This is the fixed guide of a small desktop engraver. A carriage rolls along it, level, for 170 mm.

- Four wheels of 24 mm grip it from both sides. Their axles stand upright, 62 apart across and 56 along. The rims have 45 degree flanks and a tread 6.3 wide, and should sink in about 1 mm.
- The carriage is 78 long. A stop block 19 long is clamped under each end, by two M4 screws 20 apart across. The carriage may pass 17 over the rear one.
- An upright plate 5 thick closes each end, with two M5 x 16 screws 20 apart at mid-height.
- A drive belt 6 wide lies along one side, level with the treads, its front end clamped there.
- The load is 12 N down and 0.72 N m of roll. Sag should stay under 0.05 mm.
- Length is at most 300. Dry indoor use, 4,000 a year.

Wheels on both sides, screws underneath and a belt along one flank all ask for grooves, so I use a stock V-slot profile instead of machining a bar. With axles 62 apart and the rims 1 mm deep, the faces come 40 apart: the 20 x 40 size, lying flat. Its 6.2 throat also lets the 6 mm belt in.

Length is 170 + 78 + 2 x 19 - 17 = 269, so I saw it at 270.

The profile's two cores are 20 apart and 4.2 across, right for tapping M5. The screws reach 11 mm in past the plates, and I tap 14 deep. No other machining is needed.

Taking about 12,000 mm⁴ for the section, 12 N at mid-span sags it 12 x 270³ / (48 x 69,000 x 12,000) = 0.006 mm. The aluminium is 6063-T6, anodised against the rolling wheels.

CAD program (build123d, mm):

```python
"""Rail, drawn standing on its front end: z runs to the rear, x across, and y is the height of 20."""

from build123d import *

CELL = 20
PROFILE_CORNER = 1.5
SLOT_MOUTH, SLOT_THROAT = 8.2, 6.2
SLOT_LIP, SLOT_DEEP = 1.6, 6.1
SLOT_WIDE, SLOT_FLOOR = 11, 6.1
SCORE_W, SCORE_DEEP = 1, 0.3  # the line along each slot's floor
CORE_D, CORE_THREAD, CORE_TAPPED = 4.2, 5, 14
VOID_NECK, VOID_WALL = 5.8, 1.6  # the hollow between the rail's two cells
RAIL_L = 270
UP = (Align.CENTER, Align.CENTER, Align.MIN)


def profile_section(cells):
    """The section of a V-slot profile that is so many cells wide."""
    face, vee = CELL / 2, (SLOT_MOUTH - SLOT_THROAT) / 2
    floor, slope = face - SLOT_DEEP, (SLOT_WIDE - SLOT_FLOOR) / 2
    half = [(SLOT_MOUTH / 2, face), (SLOT_THROAT / 2, face - vee), (SLOT_THROAT / 2, face - SLOT_LIP),
            (SLOT_WIDE / 2, face - SLOT_LIP), (SLOT_WIDE / 2, floor + slope), (SLOT_FLOOR / 2, floor), (SCORE_W / 2, floor)]
    centres = [(k - (cells - 1) / 2) * CELL for k in range(cells)]
    slots = [Location((x, 0), turn) for x in centres for turn in (0, 180)] + [Location((centres[0], 0), 90), Location((centres[-1], 0), 270)]
    with BuildSketch() as section:
        RectangleRounded(cells * CELL, CELL, PROFILE_CORNER)
        with Locations(*slots):
            Polygon(*[(-x, y) for x, y in half], (0, floor - SCORE_DEEP), *half[::-1], align=None, mode=Mode.SUBTRACT)
        with Locations(*[(x, 0) for x in centres]):
            Circle(CORE_D / 2, mode=Mode.SUBTRACT)
        if cells == 2:
            side = [(SLOT_DEEP, SLOT_FLOOR / 2), (VOID_NECK / 2, SLOT_DEEP + (SLOT_FLOOR - VOID_NECK) / 2), (VOID_NECK / 2, face - VOID_WALL)]
            right = [(x, -y) for x, y in side[::-1]] + side
            Polygon(*right, *[(-x, -y) for x, y in right], align=None, mode=Mode.SUBTRACT)
    return section.sketch


section = profile_section(2)
with BuildPart() as rail:
    extrude(section, amount=RAIL_L, dir=(0, 0, 1))
    with Locations(*[(x, 0, z) for x in (-CELL / 2, CELL / 2) for z in (0, RAIL_L - CORE_TAPPED)]):
        Cylinder(CORE_THREAD / 2, CORE_TAPPED, align=UP, mode=Mode.SUBTRACT)

result = rail.part
```
